The floor roller of a robot vacuum cleaner has an extruded ABS core with brush and rubber strips slid into it lengthwise. This part closes the core at the end away from the drive, where hair likes to creep into the bearing.

- The core is a cross with arms 5.6 mm wide that reach 9 mm from the axis. Each arm has a slot, open at the end, that holds a strip.
- A 3.97 mm steel rod runs through the core on its axis and on into the bearing.
- The bearing's block does not turn. It is 12 mm square, and its face is 3.2 mm beyond the core's end.
- The part turns with the core at 1,100 rpm and must not slip on it.
- To stay clear of rugs it keeps within 15 mm of the axis.
- 30,000 a year.

A plain disc does most of the work. The core's outer corners lie √(9² + 2.8²) = 9.4 mm from the axis; at 26 mm diameter the disc covers every slot, so no strip can slide out, and stands 3.6 mm beyond the core as a fence against hair. It also hides the whole bearing block. At 3 mm thick it leaves a gap of 0.2 to the block, too little for a tuft to wind into.

To turn with the core, two lugs 2.5 mm square reach 2.8 mm into opposite corners of the cross, with 0.1 to its faces. They clear the strips, which leave from the middle of each arm.

The hole is 4.02 mm, 0.05 over the rod, which is room for a film of glue. ABS matches the core, so one adhesive holds both. The mould parts at the face that meets the core and needs no slide.

The part in FreeCAD (millimetres):

```python
"""Idle cap."""

import FreeCAD as App
import Part
from FreeCAD import Vector

SIDES = (-1, 1)  # left, right
ROLLER_CAP_T = 3
ROD_D = 5 / 32 * 25.4


def roller_cap():
    """End disc; two lugs reach into the corners of the core."""
    disc = Part.makeCylinder(26 / 2, ROLLER_CAP_T)
    lugs = []
    for s in SIDES:
        low = min(s * 2.9, s * 5.4)
        lug = Part.makeBox(5.4 - 2.9, 5.4 - 2.9, 2.8, Vector(low, low, -2.8))
        upright = [e for e in lug.Edges if e.BoundBox.ZLength > 1]
        lugs.append(lug.makeFillet(0.4, upright))
    return disc.multiFuse(lugs).removeSplitter()


cap = roller_cap()
cap = cap.cut(Part.makeCylinder((ROD_D + 0.05) / 2, ROLLER_CAP_T))

result = cap
Part.show(result)
```
